- Job: under a wheeled exhibition case, tie the left and right halves of the frame together where they meet. One tie sits at the front and one at the rear.
- Datum: the seam, on the centre line of the 30 mm wide frame's underside.
- Two uprights, 30 x 30 mm, stand side by side on the seam. Each has an M5 thread in its end, 15 mm from the seam.
- Beyond them lie the sills, flush with the uprights. Each has a flush M5 nut 65 mm from the seam.
- Load: about 100 N of pull along the frame when a visitor leans on the worktop.
- The case rolls over door sills on 36 mm wheels, with the frame's underside 48 mm above the floor, so nothing should catch underneath.
- Needed: 4 a year.

The pull is small, so the screws decide the section. A flat strip of 5052 sheet, 180 x 28 x 5 mm, takes four M5 countersunk screws at 15 and 65 mm either side of the seam. An M5 head sinks about 3 mm, so 5 mm of thickness hides it and leaves metal under the cone. The heads also draw the four frame members into line.

Through a countersunk hole some 104 mm² remain, and 100 N gives 1 MPa. The width stays 1 mm inside the frame on each side. The strip hangs 5 mm below the frame, which leaves 43 mm above the floor; a 36 mm wheel can't roll over a sill higher than its 18 mm radius, so the edges pass clear. Corners have a 2 mm radius. The length leaves 25 mm beyond the outer screws.

Laser cutting gives outline and holes in one go without tooling; the countersinks follow on a drill.

The part in CadQuery (millimetres):

```python
"""Seam plate, drawn upside down: the origin is on the seam, z = 0 lies against the frame's underside, and +z points to the floor."""

import cadquery as cq

PROFILE = 30
PLATE_T = 5
SEAM_PLATE = 180
RAIL_SCREW = 35
CLEAR = {2: 2.4, 2.5: 2.9, 3: 3.4, 4: 4.5, 5: 5.5, 6: 6.6, 8: 9}


def countersunk(plate, points, size):
    """For ISO 10642 heads."""
    return (
        plate.faces(">Z")
        .workplane(origin=(0, 0, 0))
        .pushPoints(points)
        .cskHole(CLEAR[size], 2.24 * size, 90)
    )


SEAM_SCREWS = [k * x for k in (-1, 1) for x in (PROFILE / 2, PROFILE + RAIL_SCREW)]
length = SEAM_PLATE
holes = SEAM_SCREWS

plate = (
    cq.Workplane("XY")
    .box(length, PROFILE - 2, PLATE_T, centered=(True, True, False))
    .edges("|Z")
    .fillet(2)
)
plate = countersunk(plate, [(x, 0) for x in holes], 5)

result = plate
```
